- Job: bolts a thermocouple feedthrough to a vacuum port and seals on a copper gasket.
- Datum: the sealing face.
- Port (CF16, ISO 3669): outside 34 mm, thickness 7.5 mm, six 4.4 mm holes on 27 mm. Knife edge 18.3 mm across, 0.65 mm deep, with a 20° flank; recess 21.4 mm across and 1.2 mm deep.
- Behind it sits a steel tube, 19 mm outside. Its last 1.2 mm narrows to a rim of 17 mm outside and 16 mm bore, ending 3.5 mm from the datum. This joint must be vacuum-tight, with no pocket open to the vacuum.
- Two wires pass through; keep a 16 mm bore free.
- Helium from outside must reach the gasket's rim for leak checks.
- Bolt clamping, 1 bar, bakes at 450 °C.
- 1,000 a year.

The port fixes the front, so the design work is in the tube joint. 304L suits ultra-high vacuum, the bake and welding. Nearly every face is round, so the flange is turned from bar and then drilled, and the knife edge is ground.

The tube drops into a seat 19.1 mm across and 4 mm deep, with 0.05 mm of play a side. It is laser welded from the bore, so no crevice faces the vacuum. A solid seat floor would draw the heat away toward the knife edge. A 17.2 mm relief in front of the floor therefore leaves a lip only 0.5 mm thick and 0.6 mm long, which melts together with the tube's thin rim.

Two radial grooves, 1.5 mm wide and 0.6 mm deep, run from the recess to the outside between bolt holes and let helium in. They stay shallower than the knife's flank where they meet the recess. The outer edges have 0.7 mm chamfers.

The part in FreeCAD (millimetres):

```python
"""Flange."""

from math import cos, radians, sin, tan

import FreeCAD as App
import Part
from FreeCAD import Vector

FLANGE_D, FLANGE_T, FLANGE_CHAMFER = 34, 7.5, 0.7
BOLTS, BOLT_CIRCLE, BOLT_HOLE, BOLT_CHAMFER = 6, 27, 4.4, 0.2
BORE, RECESS_D, RECESS_DEPTH = 16, 21.4, 1.2  # seat of the CF16 copper gasket
KNIFE_D, KNIFE_DEPTH, KNIFE_FLANK, KNIFE_BACK = 18.3, 0.65, 20, 70
LEAK_W, LEAK_DEPTH = 1.5, 0.6  # two grooves for the helium check
SEAT_D, SEAT_AT, SEAT_CHAMFER = 19.1, 3.5, 0.3  # weld socket
LIP_T = 0.5
RELIEF_D = 17.2
WALL_DEPTH = KNIFE_DEPTH + (RECESS_D - KNIFE_D) / 2 * tan(radians(KNIFE_FLANK))
KNIFE_FOOT_D = KNIFE_D - 2 * (RECESS_DEPTH - KNIFE_DEPTH) / tan(radians(KNIFE_BACK))

r, c = FLANGE_D / 2, FLANGE_CHAMFER
points = [(BORE / 2, SEAT_AT - LIP_T), (RELIEF_D / 2, SEAT_AT - LIP_T), (RELIEF_D / 2, RECESS_DEPTH),
          (KNIFE_FOOT_D / 2, RECESS_DEPTH), (KNIFE_D / 2, KNIFE_DEPTH), (RECESS_D / 2, WALL_DEPTH),
          (RECESS_D / 2, 0), (r - c, 0), (r, c), (r, FLANGE_T - c), (r - c, FLANGE_T),
          (SEAT_D / 2 + SEAT_CHAMFER, FLANGE_T), (SEAT_D / 2, FLANGE_T - SEAT_CHAMFER),
          (SEAT_D / 2, SEAT_AT), (BORE / 2, SEAT_AT)]
profile = Part.makePolygon([Vector(x, 0, z) for x, z in points + points[:1]])
flange = Part.Face(profile).revolve(Vector(0, 0, 0), Vector(0, 0, 1), 360)

sink_r = BOLT_HOLE / 2 + BOLT_CHAMFER
for i in range(BOLTS):
    a = radians(i * 360 / BOLTS)
    x, y = BOLT_CIRCLE / 2 * cos(a), BOLT_CIRCLE / 2 * sin(a)
    flange = flange.cut(Part.makeCylinder(BOLT_HOLE / 2, FLANGE_T + 2, Vector(x, y, -1)))
    flange = flange.cut(Part.makeCone(sink_r, 0, sink_r, Vector(x, y, FLANGE_T), Vector(0, 0, -1)))

leak_l = FLANGE_D - BOLT_CIRCLE
for y in (BOLT_CIRCLE / 2, -BOLT_CIRCLE / 2):
    flange = flange.cut(Part.makeBox(LEAK_W, leak_l, 2 * LEAK_DEPTH,
                                     Vector(-LEAK_W / 2, y - leak_l / 2, -LEAK_DEPTH)))

result = flange
Part.show(result)
```
